This case joins the foot of an electric leg to its barrel and encloses the drive belt. Datum: screw axis, lower face z 0, motor toward +x.

- Above, at z 90: a bearing housing, 135 mm round, with an 88 mm spigot 9 long. Six M8 screws on a 116 mm circle, the first on x, go up through it.
- Below: eight M8 at (−49.4, ±28.5), (47, ±57), (137, ±57) and (227, ±57). The first four hold the foot plate, the rest a cover. Two 6 mm dowels at (72, ±57).
- Motor: axis at x 168, adjustable ±3. Its plate lies on z 90 with four M8 at ±59, ±22 from that axis. Its pulley enters from above.
- Belt: 30 wide, middle at z 52, pulley flanges 78 mm.
- Flat end at x 250: M5 at z 35, M6 at z 59 and 75.

The drive loads the leg with up to 16.5 kN either way. Hitting an end stop can briefly push with 37 kN or pull with 25 kN. Indoors; 60 a year.

The leg's whole load passes through this box, so I mill it from solid 6061-T6; sixty a year would not repay a casting pattern. Outside it follows the 135 mm housing, then runs straight to the flat end.

The pocket is 92 mm wide and open below. That leaves 7 mm round the pulley flanges and side walls 21.5 mm thick, which have room for M8 threads 18 mm deep. The four at the foot plate take 25/4 = 6.3 kN each at worst.

A 10 mm ceiling carries housing and motor. Its motor window is 84 mm wide and 6 mm longer, so the 78 mm flange drops through with the motor already assembled. Four slots, 9 mm wide with 6 mm of travel, give the belt adjustment. The six long screws start from the ceiling's underside; where they meet the walls, 15 mm bores let their heads in from below. The end wall is 10 mm thick and tapped through.

The model, in CadQuery:

```python
"""Belt case. Its lower face, the brief's z 0, lies at z = 100 here."""

import math
import cadquery as cq

PITCH = {3: 0.5, 4: 0.7, 5: 0.8, 6: 1, 8: 1.25, 10: 1.5, 12: 1.75, 16: 2}  # ISO 261 coarse
TAP_DRILL = {3: 2.5, 4: 3.3, 5: 4.2, 6: 5, 8: 6.8, 10: 8.5, 12: 10.2, 16: 14}
CLEAR = {3: 3.4, 4: 4.5, 5: 5.5, 6: 6.6, 8: 9, 10: 11, 12: 13.5, 16: 17.5, 20: 22}  # ISO 273 medium
COUNTERBORE = {8: 15, 10: 18, 16: 26, 20: 33}


def sin(degrees):
    return math.sin(math.radians(degrees))


def cos(degrees):
    return math.cos(math.radians(degrees))


def tan(degrees):
    return math.tan(math.radians(degrees))


def polar(radius, angles):
    return [(radius * cos(a), radius * sin(a)) for a in angles]


def corners(x, y):
    return [(x, y), (-x, y), (-x, -y), (x, -y)]


def tapped(d, deep):
    """A blind tapped hole below z = 0, with the tap drill two pitches deeper."""
    core, floor = TAP_DRILL[d] / 2, -deep - 2 * PITCH[d]
    outline = [(0, 0), (d / 2, 0), (d / 2, -deep), (core, -deep), (core, floor), (0, floor - core * tan(20))]
    return cq.Workplane("XZ").polyline(outline).close().revolve(360, (0, 0), (0, 1))


BARREL_D = 135
CASE_Z = 100
CEILING_Z = 180
CASE_TOP = 190
TIES = polar(58, range(0, 360, 60))
CASE_NOSE, CASE_CORNER, POCKET_R, POCKET_NOSE, CASE_SEAT = 250, 12, 46, 240, 88
COVER_SCREWS = polar(57, (150, 210)) + [(x, y) for x in (47, 137, 227) for y in (57, -57)]
COVER_DOWELS, COVER_THREAD, DOWEL_DEEP = [(72, 57), (72, -57)], 18, 12
BELT_PITCH = 8
BELT_TEETH = 70
PULLEY_TEETH = 28
MOTOR_X = (BELT_TEETH - PULLEY_TEETH) * BELT_PITCH / 2
PLATE_SCREWS = corners(59, 22)
TENSION = 3
MOTOR_WINDOW = 84
LUG_SCREW_ZS = (159, 175)
SADDLE_Z = 135


def nose_outline(radius, nose):
    """Round about the screw, square with round corners beyond the motor."""
    return (
        cq.Workplane("XY", origin=(0, 0, CASE_Z))
        .moveTo(0, radius)
        .threePointArc((-radius, 0), (0, -radius))
        .lineTo(nose - CASE_CORNER, -radius)
        .tangentArcPoint((CASE_CORNER, CASE_CORNER))
        .lineTo(nose, radius - CASE_CORNER)
        .tangentArcPoint((-CASE_CORNER, CASE_CORNER))
        .close()
    )


bottom = cq.Workplane("XY", origin=(0, 0, CASE_Z))
ceiling = cq.Workplane("XY", origin=(0, 0, CEILING_Z))

case = nose_outline(BARREL_D / 2, CASE_NOSE).extrude(CASE_TOP - CASE_Z)
case = case.cut(nose_outline(POCKET_R, POCKET_NOSE).extrude(CEILING_Z - CASE_Z))
case = (
    case.copyWorkplane(ceiling)
    .pushPoints([(0, 0)])
    .circle(CASE_SEAT / 2)
    .pushPoints(TIES)
    .circle(CLEAR[8] / 2)
    .pushPoints([(MOTOR_X, 0)])
    .slot2D(2 * TENSION + MOTOR_WINDOW, MOTOR_WINDOW)
    .pushPoints([(MOTOR_X + x, y) for x, y in PLATE_SCREWS])
    .slot2D(2 * TENSION + CLEAR[8], CLEAR[8])
    .cutBlind(CASE_TOP - CEILING_Z)
)
case = case.cut(bottom.pushPoints(TIES).circle(COUNTERBORE[8] / 2).extrude(CEILING_Z - CASE_Z))

cover_thread = tapped(8, COVER_THREAD).rotate((0, 0, 0), (1, 0, 0), 180)
for x, y in COVER_SCREWS:
    case = case.cut(cover_thread.translate((x, y, CASE_Z)))
case = case.cut(bottom.pushPoints(COVER_DOWELS).circle(3).extrude(DOWEL_DEEP))

for d, heights in ((5, [SADDLE_Z]), (6, LUG_SCREW_ZS)):
    case = case.cut(
        cq.Workplane("YZ", origin=(CASE_NOSE, 0, 0))
        .pushPoints([(0, z) for z in heights])
        .circle(d / 2)
        .extrude(POCKET_NOSE - CASE_NOSE)
    )

result = case
```
